On the side of a robot's elbow, a steel plate carries a cable clamp 44 mm high and a connector 26 mm high, where leads pass from a conduit into the arm. A cover is needed over them, against spatter, dust and knocks, that comes off for service without disturbing the conduit. Positions on the plate are (along, up) from the elbow axis. Through-holes to M5 threads are at (108, 187), (179, 187), (108, 104) and (171, 104); M4 nuts at (193, 120), (206, 168), (251, 160) and (252, 82). The conduit ends in a holder at (192, 77), turned 5°, which is 52 mm wide, 16 mm thick and stands 54 mm off the plate. Flame-retardant material is required. 300 a year.

A thin, deep, rounded shell with screw wells is a natural moulding, and 300 a year keeps a simple mould in use. PC-ABS V0 gives toughness and the flame rating.

Walls are 2.5 mm on a 3 mm flange, and the shell is 68 mm deep, so that it spans the conduit's holder, the tallest thing on the plate. The walls have 3° of draft. The roof slopes toward one corner and runs into the walls with a 6 mm radius.

The four M5 screws go through the flange. The M4 nuts lie under the shell, so each has a well that brings its screw head down to a 4 mm floor at the plate. The wells have 1° of draft, or the pins that form them would stick, and fillets where they meet the shell.

A notch in the edge fits round the conduit's holder, with 0.8 mm at each side by the plate, 0.2 mm at the far end, and 0.3 mm above. The hood therefore lifts straight off while the conduit stays put. Left open, these gaps of up to 0.8 mm would let dust in. A bead of neutral-curing silicone closes them, and the joint under the flange, when the hood goes on; it is of the alkoxy kind, which doesn't crack PC-ABS. It is cut when the hood comes off for service, and a new one is laid when the hood goes back.

The part in build123d (millimetres):

```python
"""Cable hood. Goes on over the conduit's holder, and covers the harness on its way into the elbow.

x is along and z up from the elbow axis; the plate's face lies at y = -84, and the hood stands out from it toward -y.
"""

import math
from build123d import *

DRAFT = 1.5


def spot(axis, u, v, w):
    return Vector(*{"X": (w, u, v), "Y": (u, w, v), "Z": (u, v, w)}[axis])


def polar(r, angle, about=(0, 0)):
    return about[0] + r * math.cos(math.radians(angle)), about[1] + r * math.sin(math.radians(angle))


def corners(*points):
    """The outline of a polygon whose corners (u, v, radius) are rounded."""
    circles = []
    for a, b, c in zip(points[-1:] + points[:-1], points, points[1:] + points[:1]):
        into = math.atan2(b[1] - a[1], b[0] - a[0])
        turn = math.remainder(math.atan2(c[1] - b[1], c[0] - b[0]) - into, math.tau)
        r = math.copysign(b[2], turn) if len(b) > 2 else 0
        reach = r / math.cos(turn / 2)
        circles.append((b[0] - reach * math.sin(into + turn / 2), b[1] + reach * math.cos(into + turn / 2), r))
    return circles


def oblong(u0, u1, v0, v1, r):
    return corners((u0, v0, r), (u1, v0, r), (u1, v1, r), (u0, v1, r))


def grown(outline, by):
    return [(u, v, r + by) for u, v, r in outline]


def arcs(outline):
    """Start, middle, end, radius and sweep of the arc on each circle; straight tangents join them."""
    heads = [math.atan2(b[1] - a[1], b[0] - a[0]) + math.asin((a[2] - b[2]) / math.dist(a[:2], b[:2])) for a, b in zip(outline, outline[1:] + outline[:1])]
    found = []
    for (u, v, r), into, away in zip(outline, heads[-1:] + heads[:-1], heads):
        sweep = (away - into) % math.tau if r > 0 else -((into - away) % math.tau)
        found.append((*((u + r * math.sin(h), v - r * math.cos(h)) for h in (into, into + sweep / 2, away)), r, sweep))
    return found


def sketch(outline, place):
    """The face inside an outline; place turns (u, v) into a point."""
    if len(outline) == 1:
        (u, v, r), = outline
        centre = place(u, v)
        return Face(Wire.make_circle(r, Plane(centre, place(u + 1, v) - centre, (place(u + 1, v) - centre).cross(place(u, v + 1) - centre))))
    edges, found = [], arcs(outline)
    for (start, middle, end, r, _), after in zip(found, found[1:] + found[:1]):
        if abs(r) > 1e-6:
            edges.append(Edge.make_three_point_arc(place(*start), place(*middle), place(*end)))
        if math.dist(end, after[0]) > 1e-6:
            edges.append(Edge.make_line(place(*end), place(*after[0])))
    return Face(Wire(edges))


def prism(outline, axis, w0, w1):
    return Solid.extrude(sketch(outline, lambda u, v: spot(axis, u, v, w0)), spot(axis, 0, 0, w1 - w0))


def rod(d, w0, w1, axis="Z", at=(0, 0)):
    return prism([(*at, d / 2)], axis, w0, w1)


def cushion(outline, axis, w0, w1, edge=0, draft=DRAFT):
    """An extrusion from w0 to w1 that narrows by its draft and has a rounded far edge."""
    face, way = sketch(outline, lambda u, v: spot(axis, u, v, w0)), spot(axis, 0, 0, w1 - w0)
    solid = Solid.extrude(face, way)
    solid = solid.draft([f for f in solid.faces() if abs(f.normal_at().dot(way)) < 1e-3], Plane(spot(axis, 0, 0, w0), z_dir=way), draft)
    return solid.fillet(edge, max(solid.faces(), key=lambda f: f.center().dot(way)).edges()) if edge else solid


def blended(solid, r, near=()):
    """Adds a box or boss to the piece under construction, with a fillet along the joint, or along its runs near some points."""
    add(solid)
    joint = edges(Select.NEW)
    fillet([joint.sort_by_distance(p)[0] for p in near] or joint, r)


def facing(up, at=(0, 0), level=0):
    """A frame on a face across an axis, with its z along up."""
    axis = up[1]
    return Plane(spot(axis, *at, level), spot(axis, 1, 0, 0), spot(axis, 0, 0, 1 if up[0] == "+" else -1)).location


CLEAR = {3: 3.4, 4: 4.5, 5: 5.5, 6: 6.6, 8: 9, 10: 11, 16: 18}
HOLDER_OFFSET = 28
HOLDER_HALF = 26
HOLDER_T = 16
COVER_T = 2
PAD_FACE = -82
HOOD_SCREWS, HOOD_SEAT, HOOD_OUT, HOOD_FLANGE, HOOD_WALL = [(108, 187), (179, 187), (108, 104), (171, 104)], PAD_FACE - COVER_T, -152, 3, 2.5
HOOD_PILLARS, PILLAR_FLOOR = [(193, 120), (206, 168), (251, 160), (252, 82)], 4  # wells, whose screws go into nuts in the hood's plate
HOOD_HOLDER, HOOD_HOLDER_ANGLE, HOOD_DRAFT, HOOD_EDGE = (192, 77), 5, 3, 6
HOOD_MOUTH = polar(HOLDER_T / 2, HOOD_HOLDER_ANGLE + 180, HOOD_HOLDER)
HOOD = corners((*polar(34, HOOD_HOLDER_ANGLE - 90, HOOD_MOUTH), 7), (266, 58, 14), (266, 175, 14), (204, 182, 26), (116, 180, 16), (116, 114, 16), (*polar(38, HOOD_HOLDER_ANGLE + 90, HOOD_MOUTH), 6))
HOOD_PLATE = grown(HOOD, 1.5)[:3] + corners((264, 178), (190, 195, 20), (99, 195, 10), (99, 95, 10), (180, 95, 6), (185, 44))[1:5]


def shifted(spots, du, dv):
    return [(u + du, v + dv, *rest) for u, v, *rest in spots]


def turned_by(spots, angle):
    return [(*polar(math.hypot(u, v), math.degrees(math.atan2(v, u)) + angle), *rest) for u, v, *rest in spots]


def cable_hood_shell(wall):
    """Upright walls under a roof that slopes toward one corner."""
    slope = corners((-70, -150, 5), (-70, 141, 5), (HOOD_OUT, 63, 40), (HOOD_OUT, -150, 5))
    with BuildPart() as shell:
        add(cushion(grown(HOOD, -wall), "Y", HOOD_SEAT, HOOD_OUT - 1, draft=HOOD_DRAFT))
        add(Rot(Y=-24) * prism(grown(slope, -wall), "X", 0, 400), mode=Mode.INTERSECT)
        fillet(edges(Select.NEW), HOOD_EDGE - wall)
    return shell.part


def cable_hood_skin():
    with BuildPart() as skin:
        add(prism(HOOD_PLATE, "Y", HOOD_SEAT, HOOD_SEAT - HOOD_FLANGE))
        blended(cable_hood_shell(0), HOOD_WALL / 2)
        add([cushion([(*p, 5.2)], "Y", HOOD_OUT, HOOD_SEAT - PILLAR_FLOOR, draft=1) for p in HOOD_PILLARS], mode=Mode.SUBTRACT)
    return skin.part


def hollow(room, pillars, seat, r):
    """The inside of a hood that stands on the plane seat: its room less its pillars, which run into walls and roof with a fillet."""
    with BuildPart() as inside:
        add(room)
        add(pillars, mode=Mode.SUBTRACT)
        fillet([e for e in edges(Select.NEW) if abs(seat.to_local_coords(e @ 0.5).Z) > r], r)
    return inside.part


room = hollow(cable_hood_shell(HOOD_WALL), [cushion([(*p, 7.4)], "Y", HOOD_OUT, HOOD_SEAT, draft=1) for p in HOOD_PILLARS], Plane(facing("+Y", level=HOOD_SEAT)), HOOD_WALL / 4)
# The gaps round the holder, and the joint under the flange, are closed with alkoxy silicone when the hood goes on
notch = shifted(turned_by(oblong(-HOLDER_T, HOLDER_T / 2, -HOLDER_HALF - 0.8, HOLDER_HALF + 0.8, 1), HOOD_HOLDER_ANGLE), *HOOD_HOLDER)
with BuildPart() as hood:
    add(cable_hood_skin())
    add([room, cushion(notch, "Y", HOOD_SEAT, HOOD_SEAT - HOLDER_OFFSET - HOLDER_HALF - 0.3, draft=0.6)], mode=Mode.SUBTRACT)
    add([rod(CLEAR[m], HOOD_SEAT, HOOD_SEAT - PILLAR_FLOOR, "Y", p) for m, spots in ((5, HOOD_SCREWS), (4, HOOD_PILLARS)) for p in spots], mode=Mode.SUBTRACT)

result = hood.part
```
